We need the piece that finishes the end of the recorder's upper side rail at two diagonally opposite corners: two per recorder, 600 a year.

Take the datum at the rail end's outer edge, on the seam with the lower case. x runs out along the rail, y is negative inward, z is up. The rail is 15 mm wide and 43 mm high, with a bevelled outer top edge. At the seam it has a shadow groove 1.2 mm high and 1.5 mm deep, which should carry on round the corner. Its end offers one M3 thread, 10 mm deep, at y = -6.5, z = 23.

The lower case beneath is flat at z = 0. Its outer face runs back to y = -5 at x = 19, where the case ends. Nothing may stand beyond that.

People pick the recorder up here: allow 65 N in any direction. The piece is in full view, on a laboratory bench.

Slopes on three sides rule out a plain sawn section, and 600 a year don't carry a casting die. I mill it from 6061 block and paint it.

The plan follows the case: 15 mm wide at the rail, 19 mm long, falling back 5 mm. A 3.5 mm bevel runs along the outer top edge, and an 8 mm one takes off the top of the end. The lowest 1.2 mm is set back 1.5 mm on the outer side and across the end, which carries the groove round the corner. With the step on the outer side alone, the groove would stop at the end.

A single M3 x 12 screw holds it. A slot 6 mm wide, open to the end and the outer side, takes the 5.5 mm head below the surface. The floor under the head is 4.5 mm thick, so 7.5 mm of screw enters the rail.

With 2 kN of preload, 400 MPa in an M3 screw of class 8.8, friction holds 65 N through the screw's axis at a coefficient of only 0.03. One screw alone would still let the cap turn. Its flat base rests on the lower case on both sides of the screw's axis, and that blocks rotation either way. The hardest case is 65 N at the inner top edge, 20 mm above the screw and 8.5 mm inward of it, pulling with 55 N outward and 35 N upward: 1.4 N m, which the base takes 5 mm from the axis with up to 280 N. Friction must hold that as well, 320 N in all, at a coefficient of 0.16. With only 1 kN it would need 0.32, and the cap might slip.

CAD program (build123d, mm):

```python
"""Corner cap. The origin is on the seam, at the outer edge of the rail's end."""

from build123d import *

X, Y, Z = Vector(1, 0, 0), Vector(0, 1, 0), Vector(0, 0, 1)
UP = (Align.CENTER, Align.CENTER, Align.MIN)
CUT = Mode.SUBTRACT
CLEAR = {2: 2.4, 2.5: 2.9, 3: 3.4, 4: 4.5, 6: 6.6}
HALF_W = 204
SEAM, RIM = 73, 116
CORNER_L, CORNER_BACK = 19, 5
RAIL_IN = 189
SEAM_H, SEAM_DEEP = 1.2, 1.5
CAP_SCREW = (197.5, 96)  # y, z
CAP_SLOT_W, CAP_FLOOR, CAP_BEVEL, CAP_END_BEVEL = 6, 4.5, 3.5, 8


def outline(points):
    """A sketch through the points; a third number rounds that corner."""
    with BuildSketch() as shape:
        Polygon(*[p[:2] for p in points], align=None)
        for u, v, radius in (p for p in points if len(p) == 3):
            fillet(shape.vertices().sort_by_distance((u, v, 0))[0], radius)
    return shape.sketch


def prism(axis, sketch, span, mode=Mode.ADD):
    """Extrudes a sketch over span: drawn in y, z for X, in x, z for Y, and in x, y for Z."""
    plane = Plane.YZ if axis == X else Plane.XZ if axis == Y else Plane.XY
    extrude(Pos(axis * span[0]) * (plane * sketch), span[1] - span[0], dir=axis, mode=mode)


def rounds(spots, way, d, length, mode=Mode.ADD):
    """Cylinders that start at the spots and run along way."""
    with Locations(*[Plane(spot, z_dir=way) for spot in spots]):
        Cylinder(d / 2, length, align=UP, mode=mode)


def holes(spots, way, d, depth):
    rounds(spots, way, d, depth, CUT)


def slots(spots, length, width, turn=0):
    with BuildSketch() as shape:
        with Locations(*spots):
            SlotOverall(length, width, rotation=turn)
    return shape.sketch


inner, high, y, z = RAIL_IN - HALF_W, RIM - SEAM, CAP_SCREW[0] - HALF_W, CAP_SCREW[1] - SEAM
plan = lambda less: outline([(0, -less), (CORNER_L - less, -CORNER_BACK * (1 - less / CORNER_L) - less), (CORNER_L - less, inner), (0, inner)])  # set back on the outer side and at the end
with BuildPart() as cap:
    prism(Z, plan(0), (SEAM_H, high))
    top = cap.edges().group_by(Axis.Z)[-1]
    chamfer(top.sort_by(Axis.Y)[-1], CAP_BEVEL)
    prism(Y, outline([(CORNER_L - CAP_END_BEVEL, high), (CORNER_L, high), (CORNER_L, high - CAP_END_BEVEL)]), (inner, 0), CUT)
    prism(Z, plan(SEAM_DEEP), (0, SEAM_H))
    prism(X, slots([(y + 6, z)], 12 + CAP_SLOT_W, CAP_SLOT_W), (CAP_FLOOR, CORNER_L), CUT)
    holes([(0, y, z)], X, CLEAR[3], CAP_FLOOR)

result = cap.part
```
